The front of a machine's head has one of these along its lower edge and one along its upper edge, so 120 a year. The lower edge is 1,287 mm above the floor, where an operator leaning over the work may touch it with the face. The finished edge is 540 mm long, including a 3 mm plastic cap at each end with a barbed peg 7 mm across and 7 mm long. Between the two rails stand posts 40 mm square, centred 20 mm from each finished end, with an M8 thread in their ends. Side rails butt against the back and are held by M5 bracket screws. A sheet floor is screwed to the lower rail's upper face. All this weighs under 10 kg.

A person can bump into this edge, so I want no corner towards the operator. Quarter-round profile of 40 mm radius turns the whole front edge into a curve. Its two flat faces still have T-slots, one towards the posts and one towards the side rails, and under 10 kg doesn't size it. On its own, though, the curve would meet each flat face in a sharp 90° corner, one of them at the very front, so both corners are rounded to 2 mm along the whole length before anodising. The caps need the same two rounds, or their corners would stand 0.9 mm proud. Posts and side rails overhang the rounds by 2 mm, and I ask their designer to round those sawn edges to 2 mm too.

It is 6063-T6, sawn to 534 mm to leave room for the caps. The posts' M8 screws have their heads in the slot. A 6 mm hole, 17 mm from each end, runs in through the curved face so that a key can reach them.

For the caps' pegs the core is opened to 6.98 mm, 9 mm deep, which stops 5 mm short of the key holes. The same piece, turned over, serves above and below. It is anodised after drilling.

The part in FreeCAD (millimetres):

```python
"""Round rail, stood on one sawn end, which lies 3 mm inside the finished end; the posts' slot faces -y and the side rails' slot -x."""

import math
import FreeCAD as App
import Part
from FreeCAD import Vector

UP = Vector(0, 0, 1)
DOWN = Vector(0, 0, -1)
BACK = Vector(0, 1, 0)


def pair(offset, middle=0):
    return middle - offset, middle + offset


HALF = 270
HOOD = 40
SLOT, LIP, SLOT_DEEP, SLOT_WIDE, CORE = 8.2, 4.5, 12.2, 20, 6.8  # T-slot 8, core for M8
KEY_HOLE = 6
ROUND_EDGE = 2  # no sharp corner towards the operator; the caps need it too
HOOD_X = HALF - HOOD / 2
END_CAP, PEG, PEG_L = 3, 7, 7
PRESS = -0.02


def symmetric(points):
    """The right half of an outline, and its mirror image."""
    return points + [(-x, y) for x, y in reversed(points)]


def holes(points, way, d, depth):
    return [Part.makeCylinder(d / 2, depth, point, way) for point in points]


def slot_section(width):
    face, floor = width / 2, SLOT_WIDE / 2 - 4.7
    points = symmetric([(SLOT / 2, face + 1), (SLOT / 2, face - LIP), (SLOT_WIDE / 2, face - LIP), (SLOT_WIDE / 2, face - 7), (floor, face - SLOT_DEEP)])
    return Part.Face(Part.makePolygon([Vector(x, y, 0) for x, y in points + points[:1]]))


def round_section():
    corner = Vector(-HOOD / 2, -HOOD / 2, 0)
    run = math.sqrt((HOOD - ROUND_EDGE) ** 2 - ROUND_EDGE ** 2)
    angle = math.atan2(ROUND_EDGE, run)
    middle = (angle - math.pi / 2) / 2

    # where the curve meets the flat faces
    flat = (run, 0)
    bend = (run + ROUND_EDGE * math.cos(middle), ROUND_EDGE + ROUND_EDGE * math.sin(middle))
    curve = (HOOD * math.cos(angle), HOOD * math.sin(angle))

    right = [corner + Vector(x, y, 0) for x, y in (flat, bend, curve)]
    left = [corner + Vector(y, x, 0) for x, y in (curve, bend, flat)]
    top = corner + Vector(HOOD * math.cos(math.pi / 4), HOOD * math.sin(math.pi / 4), 0)
    return Part.Face(Part.Wire([
        Part.LineSegment(corner, right[0]).toShape(),
        Part.Arc(*right).toShape(),
        Part.Arc(right[2], top, left[0]).toShape(),
        Part.Arc(*left).toShape(),
        Part.LineSegment(left[2], corner).toShape(),
    ]))


length = 2 * (HALF - END_CAP)
rail = round_section().extrude(UP * length)

slot = slot_section(HOOD).extrude(UP * length)
for angle in (90, 180):
    rail = rail.cut(slot.rotated(Vector(0, 0, 0), UP, angle))
rail = rail.cut(Part.makeCylinder(CORE / 2, length))
rail = rail.cut(Part.makeBox(5, 5, length, Vector(-18, -18, 0)))

cuts = holes([Vector(0, -HOOD / 2, z) for z in pair(HOOD_X, length / 2)], BACK, KEY_HOLE, HOOD)
cuts += holes([Vector(0, 0, 0)], UP, PEG + PRESS, PEG_L + 2)
cuts += holes([Vector(0, 0, length)], DOWN, PEG + PRESS, PEG_L + 2)
for hole in cuts:
    rail = rail.cut(hole)

result = rail.removeSplitter()
Part.show(result)
```
